This is the small chain wheel at the top of a combat robot's wheel drive. It sits on a shaft between two gears and drives a 52-tooth sprocket on the wheels, at a reduction of 4 to 1.

What it meets:

- Shaft: 10 mm, with a parallel key 3 mm wide whose top stands 6.2 mm from the axis.
- Gear hubs, 24 mm across, on the same shaft. Their facing ends are 28 mm apart and need to be held so. The chain runs midway between them.
- Chain: pitch 6.35 mm, rollers 3.3 mm, 3.2 mm between the inner plates, plates 6 mm high.

It turns at 870 rpm and passes on 6.1 N m at most, reversing often. It gets grease and some dust. Four are needed a year.

A 4 to 1 reduction to 52 teeth means 13 teeth, on a pitch diameter of 26.5 mm. They are 2.8 mm thick, which leaves 0.4 mm between the chain's plates.

I make teeth and hub in one piece, 28 mm long, so that the hub itself spaces the gears. The teeth stand at its middle, and the part can go on either way round. The hub is 18 mm across: the chain's plates come within 9.9 mm of the axis, so they clear its 9 mm radius by 0.9 mm. Over the keyway, which reaches 6.4 mm out, at least 2.4 mm of steel remain.

The key's load is 6.1 / 0.005 = 1.2 kN. On 28 mm of length and 1.2 mm of height that is 36 MPa.

The part is C45 for tooth wear, turned and reamed from bar. The teeth are then milled and the keyway broached.

CAD program (CadQuery, mm):

```python
"""Pinion. It is keyed to the countershaft, and shut in between the two gears."""

import math
import cadquery as cq

LEAD_IN = 0.5
LENGTH = 838
CHAIN_PITCH = 6.35
CHAIN_ROLLER = 3.3
PINION_TEETH = 13
TOOTH_W = 2.8
PINION_HUB_D, PINION_L = 18, 28
COUNTER_D = 10
COUNTER_KEY_W = 3
COUNTER_KEYWAY_OUT = 6.4


def keyway(width, out):
    """Through the bore, on +x."""
    return cq.Workplane("XY").box(out, width, LENGTH, centered=(False, True, True))


def pitch_radius(teeth):
    return CHAIN_PITCH / 2 / math.sin(math.pi / teeth)


def tip_radius(teeth):
    return round(pitch_radius(teeth) + 0.2 * CHAIN_PITCH, 1)


def tooth_gap(teeth, width):
    """The gap between two teeth, on +x: roller seat and flanks to ISO 606."""
    seat, flank, p, r = 0.52 * CHAIN_ROLLER, 0.12 * CHAIN_ROLLER * (teeth + 2), pitch_radius(teeth), tip_radius(teeth) + 0.3
    half = math.radians(65 - 45 / teeth)
    lean = cq.Vector(-math.cos(half), math.sin(half))
    root, centre = cq.Vector(p, 0) + lean * seat, cq.Vector(p, 0) + lean * (seat + flank)
    turn = math.atan2(centre.y, centre.x) - math.acos((centre.Length ** 2 + r ** 2 - flank ** 2) / (2 * centre.Length * r))
    tip = cq.Vector(r * math.cos(turn), r * math.sin(turn))
    return (
        cq.Workplane("XY")
        .moveTo(root.x, root.y)
        .threePointArc((p - seat, 0), (root.x, -root.y))
        .radiusArc((tip.x, -tip.y), flank)
        .lineTo(r + 1, -tip.y)
        .lineTo(r + 1, tip.y)
        .lineTo(tip.x, tip.y)
        .radiusArc((root.x, root.y), flank)
        .close()
        .extrude(width, both=True)
    )


def toothed_disc(teeth, width):
    gap = tooth_gap(teeth, width)
    disc = cq.Workplane("XY").circle(tip_radius(teeth)).extrude(width / 2, both=True)
    for i in range(teeth):
        disc = disc.cut(gap.rotate((0, 0, 0), (0, 0, 1), i * 360 / teeth))
    return disc


pinion = (
    cq.Workplane("XY")
    .cylinder(PINION_L, PINION_HUB_D / 2)
    .edges("%CIRCLE")
    .chamfer(LEAD_IN)
    .union(toothed_disc(PINION_TEETH, TOOTH_W))
    .faces(">Z")
    .workplane(origin=(0, 0, 0))
    .hole(COUNTER_D)
    .cut(keyway(COUNTER_KEY_W, COUNTER_KEYWAY_OUT))
)

result = pinion
```
